A small latch lever on a pair of garden shears needs a permanent pivot on its lug.

- The lug is steel, 2.2 mm thick, with a plain 3.1 mm hole.
- The lever lies against the lug's back. It is 2 mm thick, has a 4.2 mm hole and must swing freely through more than 90° for the life of the tool.
- A leaf spring pushes the lever sideways with about 13 N, and a thumb adds up to 10 N at 22 mm from the hole.
- Fingers touch both sides, so nothing sharp may stand out.
- The pivot must never loosen in the lug or clamp the lever. It is fitted from the back, when the other latch parts are in place.
- Rain and sap; 10,000 a year.

The joint has to be tight in the lug and free in the lever, and a plain rivet would clamp both. So this one has a shoulder, 4 mm in diameter and 2.3 mm long. The shoulder seats against the lug and leaves the 2 mm lever 0.3 mm of end play and 0.2 mm on the diameter.

The thinner shank passes through the lug. When the rivet is set, the shank swells to fill the 3.1 mm hole, and its end spreads to a dome 5.4 mm across and 1.6 mm high.

The back head is 6.5 mm across, so it overlaps the lever's hole by more than 1 mm all round. It is 1.3 mm thick, with a chamfered rim for the fingers.

The leaf's 13 N hardly matters on a 3 mm shank. The thumb's 10 N acts 22 mm out and can tip the lever with 220 N·mm; if the shank took all of that in bending, it would see about 83 MPa, less than half of what soft C10C bears before it yields. So the steel is chosen for forming. Soft C10C can be cold headed with its shoulder and set without cracking. Blackening and oil keep off rust.

The part in CadQuery (millimetres):

```python
"""Latch rivet. As set: the shank has swelled into the lug's hole, and the tail is spread to a dome."""

import cadquery as cq

LUG_BACK = 0.3
LUG_FRONT = 2.5
LEVER_T = 2
LEVER_PLAY = 0.15
RIVET_HOLE = 3.1
RIVET_SHOULDER = 4
RIVET_HEAD_D, RIVET_HEAD_H = 5.4, 1.6
RIVET_BACK_D, RIVET_BACK_H, RIVET_EDGE = 6.5, 1.3, 0.4
RIVET_STEP = LEVER_T + 2 * LEVER_PLAY
RIVET_GRIP = RIVET_STEP + LUG_FRONT - LUG_BACK


def dome(diameter, height, z):
    """The arc of a domed head, from its rim at z to the axis."""
    radius = ((diameter / 2) ** 2 + height ** 2) / (2 * height)
    return cq.Workplane("XZ").moveTo(0, z + height).radiusArc((diameter / 2, z), radius)


rivet = (
    dome(RIVET_HEAD_D, RIVET_HEAD_H, RIVET_GRIP)
    .lineTo(RIVET_HOLE / 2, RIVET_GRIP)
    .lineTo(RIVET_HOLE / 2, RIVET_STEP)
    .lineTo(RIVET_SHOULDER / 2, RIVET_STEP)
    .lineTo(RIVET_SHOULDER / 2, 0)
    .lineTo(RIVET_BACK_D / 2, 0)
    .lineTo(RIVET_BACK_D / 2, RIVET_EDGE - RIVET_BACK_H)
    .lineTo(RIVET_BACK_D / 2 - RIVET_EDGE, -RIVET_BACK_H)
    .lineTo(0, -RIVET_BACK_H)
    .close()
    .revolve(360, (0, 0, 0), (0, 1, 0))
)

result = rivet
```
